Two of these connect a pair of AAA cells in a toy remote; 400,000 a year. One meets a cell's plus pip. The other carries a soldered coil spring, 3.1 mm inside, for a minus end.

Datum: the cell's axis at the box's end wall; mm.
- Slot along the wall: 9.2 wide, 0.5 thick, open toward the door at 5.5 below the axis, closed by the roof at 5.5 above.
- Ribs hold the contact in its slot. They leave 7.2 open in the middle, and their front face lies 1.65 from the wall. The cell's body stops there; its pip stands out at least 0.8.
- Roof: 1.2 thick, with a hole 2.4 x 1 above the slot. A lead is soldered on top.

The spring pushes with about 5 N. Current is about 0.03 A. Hands and damp air reach the part, and it must not fall out when the cells do.

A flat plate fits the slot, so this is a stamping from 0.4 mm DC01 strip, nickel plated against rust and for a clean contact and solder joint. It is 9 mm wide and 10.4 mm high, with rounded corners that find the slot.

A flat face would lie 1.25 mm behind the ribs and miss a pip of 0.8 mm. I raise a dimple of 0.9 mm, which ends about 0.35 mm behind the ribs, so the shortest pip reaches it. A cell put in backwards rests its flat end on the ribs and does not touch. The dimple is 3 mm across at its foot, so on the other contact it centres the 3.1 mm spring, and one die makes both.

A tab 2 mm wide goes up through the roof. Folded over after fitting, it locks the contact in and gives 2 mm of flat for the lead.

The part in FreeCAD (millimetres):

```python
"""Cell terminal."""

import math
import FreeCAD as App
import Part
from FreeCAD import Vector

BOX_WALL = 1.2
BOX_ROOF = 36
CELL_LEVEL = 30.5
CONTACT, CONTACT_WIDTH, CONTACT_HEIGHT, CONTACT_TAB, CONTACT_FOLD = 0.4, 9, 10.4, 2, 2
DIMPLE, DIMPLE_HEIGHT = 1.2, 0.9  # meets a cell's pip 0.3 behind the ribs, or centres a spring

TERMINAL = (0,)
TAB_BEND = BOX_ROOF + BOX_WALL - CONTACT - CELL_LEVEL


def contact_corners(cells, tip, tip_round):
    """Outline of the blank, as (x, y, corner radius); the tabs point to +y."""
    half, low, high, tab = cells[-1] + CONTACT_WIDTH / 2, BOX_ROOF - CONTACT_HEIGHT - CELL_LEVEL, BOX_ROOF - CELL_LEVEL, CONTACT_TAB / 2
    tabs = [corner for x in cells[::-1] for corner in ((x + tab, high, 0.2), (x + tab, tip, tip_round), (x - tab, tip, tip_round), (x - tab, high, 0.2))]
    return [(half, low, 0.8), (half, high, 0.8), *tabs, (-half, high, 0.8), (-half, low, 0.8)]


def folded_tab():
    """From its bend on: it lies on the roof, toward +z."""
    def point(y, z):
        return Vector(-CONTACT_TAB / 2, TAB_BEND + y, 2 * CONTACT + z)

    inner, outer, middle = CONTACT, 2 * CONTACT, math.sqrt(0.5)
    bend = Part.Wire([
        Part.Arc(point(0, -outer), point(outer * middle, -outer * middle), point(outer, 0)).toShape(),
        Part.LineSegment(point(outer, 0), point(outer, CONTACT_FOLD)).toShape(),
        Part.LineSegment(point(outer, CONTACT_FOLD), point(inner, CONTACT_FOLD)).toShape(),
        Part.LineSegment(point(inner, CONTACT_FOLD), point(inner, 0)).toShape(),
        Part.Arc(point(inner, 0), point(inner * middle, -inner * middle), point(0, -inner)).toShape(),
        Part.LineSegment(point(0, -inner), point(0, -outer)).toShape(),
    ])
    tab = Part.Face(bend).extrude(Vector(CONTACT_TAB, 0, 0))
    top = 2 * CONTACT + CONTACT_FOLD
    tip_edges = [e for e in tab.Edges
                 if abs(e.CenterOfMass.z - top) < 1e-4 and abs(abs(e.CenterOfMass.x) - CONTACT_TAB / 2) < 1e-4]
    return tab.makeFillet(0.6, tip_edges)


cells = TERMINAL

corners, spots = contact_corners(cells, TAB_BEND, 0), [(x, 0) for x in cells]
points = [Vector(x, y, 0) for x, y, radius in corners]
outline = Part.makePolygon(points + points[:1])
plate = Part.Face(outline).extrude(Vector(0, 0, CONTACT))
for x, y, radius in corners:
    if radius:
        middle = Vector(x, y, CONTACT / 2)
        plate = plate.makeFillet(radius, [e for e in plate.Edges if e.CenterOfMass.distanceToPoint(middle) < 1e-4])

tab = folded_tab()
for x, y in spots:
    dimple = Part.makeCone(DIMPLE / 2 + DIMPLE_HEIGHT, DIMPLE / 2, DIMPLE_HEIGHT, Vector(x, y, 0))
    plate = plate.fuse(dimple.translated(Vector(0, 0, CONTACT))).cut(dimple)
    plate = plate.fuse(tab.translated(Vector(x, y, 0)))

result = plate.removeSplitter()
Part.show(result)
```
